The outer end of a drone's motor pod is an open round bore, 39 mm across and 4 mm deep before it meets the speed controller, in a body 46 mm across. Close it against spray, dust and daily hosing, and let out the light of two position lamps that sit just inside, 11 mm to either side of the axis. Three motor leads turn round behind the opening and reach 16 mm beyond it. Crews have to get at the plugs there a few times in the aircraft's life, with hand tools. 1,200 a year, used outdoors from 0 to 40 °C.

The cover must pass light, take knocks and leave room for the leads, so it is a hollow dome in opal polycarbonate. The opal spreads two small lamps over the whole dome.

It stands 24 mm out and is 22 mm deep inside, which clears the leads' 16 mm. A spigot, 38.8 mm across and 3 mm long, enters the 39 mm bore and leaves 0.1 mm all round for silicone. That seals it, and peels off when the plugs have to be reached, so no screws or threads are needed.

A rim 43 mm across seats on the pod's end and stays inside its 46 mm outline. The spigot is 2 mm thick, and so is the crown at its middle, thinning to 1.8 mm on its shoulder; the wall grows to about 4 mm at the rim. The inside narrows toward the crown, and so does the outside from the rim on, so a plain core and cavity release the part.

The model, in FreeCAD:

```python
"""Lamp dome."""

import FreeCAD as App
import Part
from FreeCAD import Vector

POD_BORE = 39
DOME_D, DOME_L, DOME_WALL, DOME_SPIGOT = 43, 24, 2, 3


def dome_form(inset):
    """The lamp dome's outside (inset 0) or its hollow."""
    r, top, spigot = DOME_D / 2 - inset, DOME_L - inset, POD_BORE / 2 - 0.1 - inset
    points = [(2, top), (0, top), (0, -DOME_SPIGOT), (spigot, -DOME_SPIGOT)]
    if inset:
        points += [(spigot - 0.2, 8)]
        middle = (spigot - 4.5, top - 4.2)
    else:
        points += [(spigot, 0), (r, 0), (r - 0.1, 2), (r - 1.6, 8)]
        middle = (r - 7.8, top - 4.4)
    points = [Vector(x, 0, z) for x, z in points]
    arc = Part.Arc(points[-1], Vector(middle[0], 0, middle[1]), points[0])
    profile = Part.Wire(Part.makePolygon(points).Edges + [arc.toShape()])
    return Part.Face(profile).revolve(Vector(0, 0, 0), Vector(0, 0, 1), 360)


dome = dome_form(0).cut(dome_form(DOME_WALL))

result = dome
Part.show(result)
```
